Each brush of a pool robot has one ring that carries it and grips the pool's surface. Positions are in mm along the brush's axis from the robot's centre plane.

1. The axis runs 44 above the floor.
2. The ring sits on a PP drum, 51.6 diameter at 98 and 52.2 at 129, with eight lengthwise ribs, 2 high and about 2 wide, that turn it.
3. Soft brush sleeves fill the drum up to 98 and from 129 on. Their fins are 90.6 across and should still reach the floor.
4. It must grip wet tile and liner well enough to climb walls, where the robot is pressed on with only about 8 N in all.
5. It must add no lift.
6. Out of the water it carries 27 N.
7. Owners replace it without glue. Yearly need: 160,000.

Grip on wet tile with hardly any pressure calls for a soft sponge that takes up the water film. PVA foam does that, and since it soaks full it gives no lift, as a closed-cell foam would.

The section is constant, so the ring is simply sliced from foam tube, 31 mm long to fill the space between the sleeves. An outside diameter of 88 mm suits the axis height and leaves the fins 1.3 mm proud, to be bent by the floor.

The bore is 51 mm, about 1 mm under the drum, so the ring is stretched on and needs no glue. PVA foam shrinks and turns hard as it dries, so all these sizes are to be cut and measured on soaked foam, and the owner soaks the ring soft before it goes on or comes off. The drum's ribs bed themselves into the plain bore. With 27 N on the ring and a friction coefficient of 1, they pass on 27 × 44 / 27 = 44 N. Over eight ribs of 2 × 31 mm that is 0.09 MPa. Wear is the price of the soft foam, hence a ring that pulls off.

CAD program (CadQuery, mm):

```python
"""Climbing ring."""

import cadquery as cq

BRUSH_D = 88
RING_BORE = 51
RING_X = (98, 129)


def make_climbing_ring():
    return (
        cq.Workplane("XY", origin=(0, 0, RING_X[0]))
        .circle(BRUSH_D / 2)
        .circle(RING_BORE / 2)
        .extrude(RING_X[1] - RING_X[0])
    )


result = make_climbing_ring()
```
